Output shaft and last gear of a mini servo, kept light. Stall torque 0.47 N m, with 47 N sideways at the top. Heights in mm from the case joint; the floor is at 0.3, the side wall at radius 6.8.

- Driven by a hardened 9-tooth pinion, module 0.4, 20°, shift 0.55, centres 8.16, toothed 1.6 to 6.1. Ratio 32:9.
- The pinion's wheel, 6.1 to 8.1, comes within 3.27 of this axis.
- Bearings: 5 x 9 x 3 at 0.5 to 3.5, inner ring standing on a boss; 6 x 10 x 2.5 at 9.4 to 11.9, fitted from above.
- Top at 17.0: 25-tooth spline, 5.95 across, M3 screw.
- Stop pin: 1.59 knurled shank, 1.7 long, at radius 4.55, pressed in at 5.9.
- Sensor coupler from below, 3.65 to 5.3: 3.88 round with a 2.08 wide key, opposite the stop pin.

30,000 a year.

7075-T6 gives a light shaft that is strong enough, but it is soft against a hardened pinion. So the teeth are hard anodised, and cut thin by the 0.025 mm that the coat adds.

The part is turned from bar in two chuckings, then milled, broached and hobbed. The gear has a 5.0 mm face and is 13.04 mm across. The lower bearing sits in a recess 2.6 mm deep inside it, which saves height and leaves 1.1 mm under the tooth roots.

Above the gear a 6.0 mm neck passes the neighbouring wheel with 0.27 mm to spare. A 6.4 mm collar carries the upper bearing, which passes over the smaller spline and is pressed home.

The spline's flutes end in a round groove of 5.2 mm, the weakest section with its M3 hole: 470 N mm / 24.5 mm³ = 19 MPa in torsion.

A keyhole pocket, 4.4 mm deep, takes the coupler. The stop pin's hole is 1.5 mm across.

The part in build123d (millimetres):

```python
"""Output gear. Heights are from its underside, which lies 0.9 above the case joint."""

from collections import namedtuple
from math import acos, cos, degrees, pi, radians, sin, tan
from build123d import *

DOWN = (Align.CENTER, Align.CENTER, Align.MAX)


def polar(r, angle, centre=(0, 0)):
    return centre[0] + r * cos(radians(angle)), centre[1] + r * sin(radians(angle))


def level(z):
    return Plane.XY.offset(z)


LEAD_IN = 0.3
Gear = namedtuple("Gear", "module teeth shift topped thinned angle", defaults=(0, 0.015, 20))
COARSE = 0.4
HARD_COAT = 0.025  # hard anodising of the output gear: half grows outward, so that each tooth thickens by this much
WHEEL_OUT = Gear(COARSE, 32, -0.65, 0.05, thinned=HARD_COAT + 0.01)


def tip_d(gear):
    return gear.module * (gear.teeth + 2 + 2 * (gear.shift - gear.topped))


def tip_r(gear):
    return tip_d(gear) / 2


def root_d(gear):
    return gear.module * (gear.teeth - 2.5 + 2 * gear.shift)


EDGE = 0.1  # broken edges of the gear blanks
OUT_FACE = 5.0
OUT_L = 16.1
NECK_D, NECK_TOP, COLLAR_D, COLLAR_H = 6.0, 8.5, 6.4, 1.0  # collar under the bearing
UPPER_BORE = 6
UPPER_W = 2.5
LOWER_D = 9
RECESS_DEPTH = 2.6
RING_T, RING_RELIEF = 0.45, 0.15
SHAFT_GRIP, RECESS_GRIP = 0.003, 0.006  # interference of the rings that turn; both are pressed home before the gear goes in
SPLINE_TEETH, SPLINE_D, SPLINE_ROOT_D, SPLINE_CHAMFER = 25, 5.95, 5.3, 0.5  # 25T hobby servo spline
RUNOUT_Z, RUNOUT_D, RUNOUT_R = 12.1, 5.2, 1.0  # the round groove in which its flutes end
HORN_THREAD, HORN_DRILL, HORN_THREAD_L, HORN_DRILL_L, HORN_CSK_D = 3, 2.5, 5.5, 7, 3.6  # M3 for the horn screw
POCKET_D, POCKET_TOP, KEY_W, KEY_R = 3.8, 4.4, 2.0, 2.7  # keyhole for the coupler
STOP_R = 4.55
STOP_HOLE_D = 1.5
STOP_HOLE_L = 1.85


def teeth(gear):
    """Outline of involute teeth, one of them centred on +X; their tips run just past the blank."""
    alpha = radians(gear.angle)
    base, root, tip = gear.module * gear.teeth / 2 * cos(alpha), root_d(gear) / 2, tip_r(gear) + 0.01
    start = max(base, root)
    flank = []
    for r in (start + (tip - start) * f for f in (0, 0.15, 0.4, 0.7, 1)):
        roll = acos(base / r)
        half = (pi / 2 + 2 * gear.shift * tan(alpha) - gear.thinned / gear.module) / gear.teeth + tan(alpha) - alpha - tan(roll) + roll
        flank.append((r, degrees(half)))
    pitch, foot = 360 / gear.teeth, flank[0][1]
    edges = []
    for at in (k * pitch for k in range(gear.teeth)):
        rise, fall = ([polar(r, at + side * half) for r, half in flank] for side in (-1, 1))
        edges += [Edge.make_spline(rise), Edge.make_three_point_arc(rise[-1], polar(tip, at), fall[-1]), Edge.make_spline(fall[::-1])]
        edges.append(Edge.make_three_point_arc(polar(root, at + foot), polar(root, at + pitch / 2), polar(root, at + pitch - foot)))
        if base > root:
            edges += [Edge.make_line(polar(root, at - foot), rise[0]), Edge.make_line(fall[0], polar(root, at + foot))]
    return Face(Wire(edges))


def hobbed(blank, gear, face):
    """Revolves the blank and cuts the teeth from its underside up to face."""
    outline = teeth(gear)
    with BuildPart() as part:
        with BuildSketch(Plane.XZ):
            Polygon(*blank, align=None)
        revolve(axis=Axis.Z)
        with BuildSketch():
            Circle(tip_r(gear) + 1)
            add(outline, mode=Mode.SUBTRACT)
        extrude(amount=face, mode=Mode.SUBTRACT)
    return part.part


SEAT_R, RECESS_R = (UPPER_BORE + SHAFT_GRIP) / 2, (LOWER_D - RECESS_GRIP) / 2
OUT_OUTSIDE = [(tip_r(WHEEL_OUT) - 2 * EDGE, 0), (tip_r(WHEEL_OUT), 2 * EDGE), (tip_r(WHEEL_OUT), OUT_FACE - 2 * EDGE), (tip_r(WHEEL_OUT) - 2 * EDGE, OUT_FACE),
               (NECK_D / 2, OUT_FACE), (NECK_D / 2, NECK_TOP - COLLAR_H), (COLLAR_D / 2, NECK_TOP - COLLAR_H), (COLLAR_D / 2, NECK_TOP),
               (SEAT_R, NECK_TOP), (SEAT_R, NECK_TOP + UPPER_W), (SPLINE_D / 2, NECK_TOP + UPPER_W + LEAD_IN),
               (SPLINE_D / 2, OUT_L - SPLINE_CHAMFER), (SPLINE_D / 2 - SPLINE_CHAMFER, OUT_L)]
OUT_RECESS = [(0, RECESS_DEPTH + RING_RELIEF), (RECESS_R - RING_T, RECESS_DEPTH + RING_RELIEF), (RECESS_R - RING_T, RECESS_DEPTH), (RECESS_R, RECESS_DEPTH),
              (RECESS_R, 2 * EDGE), (RECESS_R + 2 * EDGE, 0)]


def drilled(d, depth):
    """A blind hole with its 118 degree point, from z = 0 downward."""
    with BuildPart() as hole:
        with BuildSketch(Plane.XZ):
            Polygon((0, 0), (0, -depth - d / 2 / tan(radians(59))), (d / 2, -depth), (d / 2, 0), align=None)
        revolve(axis=Axis.Z)
    return hole.part


def serration():
    """Corners of the spline's section: 90 degree flutes, carried on until they meet."""
    half = 180 / SPLINE_TEETH
    radii = SPLINE_ROOT_D / 2, SPLINE_ROOT_D / 2 / (cos(radians(half)) - sin(radians(half)))
    return [polar(radii[k % 2], k * half) for k in range(2 * SPLINE_TEETH)]


def keyhole(over=0):
    """Plan of the coupler's pocket; its key points away from the stop pin."""
    with BuildSketch() as plan:
        Circle((POCKET_D + over) / 2)
        with Locations((-KEY_R / 2, 0)):
            SlotOverall(KEY_R + over, KEY_W + over)
    return plan.sketch


body, horn_hole = hobbed([*OUT_OUTSIDE, (0, OUT_L), *OUT_RECESS], WHEEL_OUT, OUT_FACE), drilled(HORN_DRILL, HORN_DRILL_L)
with BuildPart() as gear:
    add(body)
    with Locations((0, 0, RUNOUT_Z)):
        Torus(RUNOUT_D / 2 + RUNOUT_R, RUNOUT_R, mode=Mode.SUBTRACT)
    with BuildSketch(level(RUNOUT_Z)):
        Circle(SPLINE_D)
        Polygon(*serration(), align=None, mode=Mode.SUBTRACT)
    extrude(amount=OUT_L - RUNOUT_Z, mode=Mode.SUBTRACT)
    with Locations((0, 0, OUT_L)):
        add(horn_hole, mode=Mode.SUBTRACT)
        Cylinder(HORN_THREAD / 2, HORN_THREAD_L, align=DOWN, mode=Mode.SUBTRACT)
        Cone(0, HORN_CSK_D / 2, HORN_CSK_D / 2, align=DOWN, mode=Mode.SUBTRACT)
    with Locations((STOP_R, 0, OUT_FACE)):
        Cylinder(STOP_HOLE_D / 2, STOP_HOLE_L, align=DOWN, mode=Mode.SUBTRACT)
    extrude(keyhole(), amount=POCKET_TOP, mode=Mode.SUBTRACT)

result = gear.part
```
